A harness 10 mm thick, with plugs just under 10 mm, runs down the middle of a robot's shoulder drive. Around it a hollow motor shaft with a 20 mm bore turns at up to 1,000 rpm, and the harness must never touch it. The slow output flange at the bottom has a socket of 18.06 mm bore, 20 mm deep from its face. Measured from that face, the last fast part ends at 124.5 mm and the fixed encoder's top, with a 20 mm hole, at 127. The tube carries nothing but the cable's rubbing as the joint swings 169 degrees each way. Yearly need: 100.

The harness turns with the output, so the sleeve that guards it should turn with the output too. It is bonded into the slow flange and stands free inside the fast shaft.

Drawn 6061 tube of 18 × 1 mm needs only sawing, deburring and a check of the end that is bonded. Such tube may be about 0.1 mm over size, and at 18.1 mm it would not enter the 18.06 mm socket; where it measures over 18.0, those 20 mm are polished down to 18.0 with emery cloth. Outside, 18 mm fills the socket with 0.06 mm for the adhesive and leaves 1 mm all round to the spinning bore. Inside, 16 mm lets a 10 mm plug through. A thicker wall would only take room from the plugs.

At 127 mm long it ends level with the encoder's top, so the cable meets no fast edge on its way in. The bond is 20 mm long, π × 18 × 20 = 1,130 mm², ample for cable friction.

The part in FreeCAD (millimetres):

```python
"""J1 cable tube."""

import FreeCAD as App
import Part
from FreeCAD import Vector


def make_ring(outside, bore, height):
    """Washers, magnets' rings, plain sleeves."""
    return Part.makeCylinder(outside / 2, height).cut(Part.makeCylinder(bore / 2, height))


tube = 18
BRAKE_HEIGHT = 14
ENCODER_HEIGHT = 9
SWING_STATOR = (76, 65, 26)
SWING_WALL = SWING_STATOR[1] + SWING_STATOR[2] + 2
SWING_BRAKE_AT = SWING_WALL + 11
SWING_ENCODER_AT = SWING_BRAKE_AT + BRAKE_HEIGHT
length = SWING_ENCODER_AT + ENCODER_HEIGHT

result = make_ring(tube, tube - 2, length)
Part.show(result)
```
